On each side of a tracked pool robot, a cover closes the gap between the two wheels, inside the loop of the track. Datum: the axle line, midway between the wheels, in the plane of the chassis sockets' mouths; distances outward from there (mm).

- Sockets: two, 8.4 across and 3 deep, 39 below and 23 above the axle line. An ST4.2 screw comes through each from inside and reaches about 10 past the mouth.
- Wheels: radius 79.2, centres 102.5 ahead and behind. Their faces stand at 34.5 and must stay the outermost surface.
- Track: inner faces 79.5 above and below the axle line, out to 31. Its inner teeth reach in to 76, out to 23.5.
- Load: a hand's push of 50 N at the middle.
- Sun, chlorine and grit.
- 60,000 a year, for left and right.

The wheels and the track draw the outline: a waisted plate, 157.5 mm high, with a hollow arc toward each wheel. The arcs have a radius of 81.3 mm at the back, 2.1 mm clear of the wheels, and the upper and lower edges clear the track by 0.75 mm. The face stands at 30.5 mm, 4 mm behind the wheels' faces, and the rim ends at 25 mm, outside the track's teeth.

It is moulded in ASA, which stands the sun, with a skin of 2.2 mm, which thins to 1.6 mm on the 45° slopes between the raised bands along the wheels and the field between them. Two posts, 8 mm across at their ends, reach 3 mm into the sockets. The screws come from inside, so none shows, and each bites about 13 mm into its post. A push of 50 N on the axle line puts 50 × 39 / 62 = 31 N on the upper post and 19 N on the lower, straight along them. A rib 124 mm long joins the posts behind the face, and a cross rib stiffens each root.

The plate is symmetrical fore and aft, so one moulding fits both sides. The gate is at the edge beside the track.

CAD program (FreeCAD, mm):

```python
"""Side plate. Its origin lies on the axle line, midway between the wheels, in the plane of its face, 30.5 outside the sockets' mouths; x points up and z outward.
PLATE_X and POST_X count from the robot's middle, AXLE_Z and POST_Z from the floor."""

import math
import FreeCAD as App
import Part
from FreeCAD import Vector

FINE = 0.6  # draft of ribs, bosses and bores
SIDES = (1, -1)  # both ways from the middle
FIX = {2.2: (1.75, 2.4, 4.6), 2.9: (2.3, 3.2, 6.2), 3.5: (2.8, 3.9, 7.4), 4.2: (3.35, 4.6, 8.8)}
WHEELBASE, AXLE_Z = 205, 89
AXLE_Y = WHEELBASE / 2
PLATE_X, PLATE_HIGH, PLATE_ARC, PLATE_BAND, PLATE_TIP, PLATE_DEEP, PLATE_DISH = 202.5, 157.5, 81.5, 11, 73, 5.5, 3.5
POST_Z, POST_X = (50, 112), 172


def lean(length, degrees=FINE):
    return length * math.tan(math.radians(degrees))


def rectangle(x0, x1, y0, y1, z):
    return Part.makePolygon([Vector(x0, y0, z), Vector(x1, y0, z), Vector(x1, y1, z), Vector(x0, y1, z), Vector(x0, y0, z)])


def rib(x0, x1, y0, y1, root, tip, draft=FINE):
    """A drafted block with that plan at its root."""
    d = lean(abs(tip - root), draft)
    return Part.makeLoft([rectangle(x0, x1, y0, y1, root), rectangle(x0 + d, x1 - d, y0 + d, y1 - d, tip)], True, True)


def peg(d, root, tip, draft=FINE, x=0, y=0):
    """A drafted round of diameter d at its root, up along z; a negative draft widens it."""
    long = tip - root
    return Part.makeCone(d / 2, d / 2 - lean(long, draft), long, Vector(x, y, root))


def pilot(screw, seat, end, x=0):
    """A tapping screw's pilot hole, with a lead-in."""
    r, long = FIX[screw][0] / 2, end - seat
    lead_in = Part.makeCone(r + 0.5, r, 0.5, Vector(x, 0, seat))
    bore = Part.makeCone(r, r - lean(long, 0.55), long - 0.5, Vector(x, 0, seat + 0.5))
    return lead_in.fuse(bore)


def plate_body(inset):
    """The side plate as a solid, with x upward: a raised band along each wheel, and a crowned field between them."""
    half, back = PLATE_HIGH / 2, -PLATE_DEEP - inset

    def wheels(r, z0, z1, draft):
        return [peg(2 * r, z0, z1, draft, y=s * AXLE_Y) for s in SIDES]

    body = rib(inset - half, half - inset, inset - PLATE_TIP, PLATE_TIP - inset, back, -inset, draft=2)
    body = body.cut(wheels(PLATE_ARC + inset - 0.2, back - 1, 1, -2))
    ends = [Vector(s * (half + 5), -AXLE_Y, z) for z in (-PLATE_DISH - 0.3 - inset, 2) for s in SIDES]
    crown = Part.Arc(ends[0], Vector(0, -AXLE_Y, -0.7 - inset), ends[1]).toShape()
    lines = [Part.LineSegment(ends[a], ends[b]).toShape() for a, b in ((1, 3), (3, 2), (2, 0))]
    field = Part.Face(Part.Wire([crown] + lines)).extrude(Vector(0, WHEELBASE, 0))
    return body.cut(field.cut(wheels(PLATE_ARC + PLATE_BAND + 9 - inset, -9, 3, 45)))


end = POST_X - 3 - PLATE_X
part = plate_body(0).cut(plate_body(2.2))
posts = [z - AXLE_Z for z in POST_Z]
ribs = [rib(-62, 62, -0.9, 0.9, -2.6, -12)]
for x in posts:
    ribs += [peg(8, end, -2, -FINE, x=x), rib(x - 0.9, x + 0.9, -15, 15, -2, -12)]
part = part.multiFuse(ribs).removeSplitter()
for x in posts:
    part = part.cut(pilot(4.2, end, -4.5, x))

result = part
Part.show(result)
```
